- Closes the rear opening of a robot's base and carries its power and signal sockets.
- Datum: centre of the opening.
- Seat: a recess 75 mm square, 3 deep, corners R5.5, with M2 threads at (±33, ±33).
- Opening behind the seat: 58 mm square.
- Sockets: two M16 x 1, each with a Ø20 flange outside and a nut inside, 19 across flats and 3 thick. The thread is 10 long.
- Load: plugs pushed in and pulled out by hand.
- Indoors, black.
- Needed: one a year.

A flat sheet does this job. At 2 mm, aluminium stands up to a hand on the plugs and leaves most of the 10 mm thread for the nut. 5052 is cut by laser in one pass, with no bends or threads, and then anodised black.

The outline is 74 mm square with R5 corners, so it drops into the recess with 0.5 all round and lies 1 mm below the surface. Four Ø2.4 holes pass the M2 screws.

The socket holes are Ø16.3, one above the other at +14 and -12. That spacing of 26 leaves 6 mm between the flanges outside and 4 between the nuts' corners inside. The upper nut reaches 25 mm from the centre, inside the opening's 29, so both nuts can be fitted before the panel goes on.

The model, in FreeCAD:

```python
"""Connector panel. The rear hatch, with the power and signal sockets"""

import FreeCAD as App
import Part
from FreeCAD import Vector


def corners(x, y, centre=(0, 0)):
    return [(centre[0] + i * x, centre[1] + j * y) for i in (1, -1) for j in (1, -1)]


CLEAR = {2: 2.4, 2.5: 2.9, 3: 3.4, 4: 4.5, 5: 5.5, 6: 6.6}
HATCH_SIZE = 74
HATCH_CORNER = 5
HATCH_HOLES = corners(33, 33)
SOCKETS, SOCKET_THREAD = [(0, 14), (0, -12)], 16  # power, signal


def bore(shape, points, diameter, mouth, end):
    """Holes along Z from one level to another."""
    direction = Vector(0, 0, 1 if end > mouth else -1)
    return shape.cut([Part.makeCylinder(diameter / 2, abs(end - mouth), Vector(x, y, mouth), direction)
                      for x, y in points])


PANEL_THICKNESS = 2

panel = Part.makeBox(HATCH_SIZE, HATCH_SIZE, PANEL_THICKNESS, Vector(-HATCH_SIZE / 2, -HATCH_SIZE / 2, 0))
upright = [e for e in panel.Edges if e.BoundBox.ZLength > PANEL_THICKNESS / 2]
panel = panel.makeFillet(HATCH_CORNER, upright)
panel = bore(panel, HATCH_HOLES, CLEAR[2], 0, PANEL_THICKNESS)
panel = bore(panel, SOCKETS, SOCKET_THREAD + 0.3, 0, PANEL_THICKNESS)

result = panel
Part.show(result)
```
